This line brings argon, oxygen or nitrogen, 3 to 30 sccm, into an ion source in a vacuum chamber. Work from the body's axis along the port's own direction, outward.

The inner end plugs into a reamed seat, 3.2 mm across and 10 mm deep, whose bottom is 18 mm from the axis. A set screw presses on it from above. The line then leaves through a 5 mm hole in the shell, whose outside is at 47 mm. For service it must draw straight out through that hole, without the shell being moved.

The outer end takes a 1/8 inch (3.175 mm) compression fitting. It should point back past the body, 110° clockwise from the port's direction seen from above, in the same level plane, and lie within 85 mm of the axis. Keep the passage at least 1.5 mm wide. The shell runs at about 430 °C, so no plastics or rubber. Volume is 150 a year.

Both ends take 3.175 mm outside, so one length of annealed 1/8 inch 304 tube serves without a joint. A 0.7 mm wall leaves a 1.78 mm bore, above the 1.5 mm asked, and backs the tube against ferrule and set screw.

The first straight is 31 mm. From the bottom of the seat to the shell's outside is 29 mm, so the bend begins 2 mm clear of the shell. All that has to pass the 5 mm hole is straight, and the tube draws out with 0.9 mm all round.

A single 110° bend points the fitting back past the body. Its 18 mm centre-line radius is 5.7 diameters, gentle enough for the tube to stay round on a simple bender. The last 20 mm is straight, for the nut and ferrules to slide on. The end's outer edge lies 75 mm from the axis, inside the 85 mm limit.

The model, in build123d:

```python
"""Gas tube. The origin is its inner end, at the bottom of the seat, 18 mm from the body's axis; x points outward, z up."""

from build123d import *

TUBE_D = 3.175
TUBE_WALL = 0.7
TUBE_RUN, TUBE_BEND_R, TUBE_BEND, TUBE_TAIL = 31, 18, 110, 20

with BuildPart() as tube:
    with BuildLine():
        run = Line((0, 0), (TUBE_RUN, 0))
        bend = JernArc(run @ 1, run % 1, TUBE_BEND_R, -TUBE_BEND)
        PolarLine(bend @ 1, TUBE_TAIL, -TUBE_BEND)
    with BuildSketch(Plane.YZ):
        Circle(TUBE_D / 2)
        Circle(TUBE_D / 2 - TUBE_WALL, mode=Mode.SUBTRACT)
    sweep()

result = tube.part
```
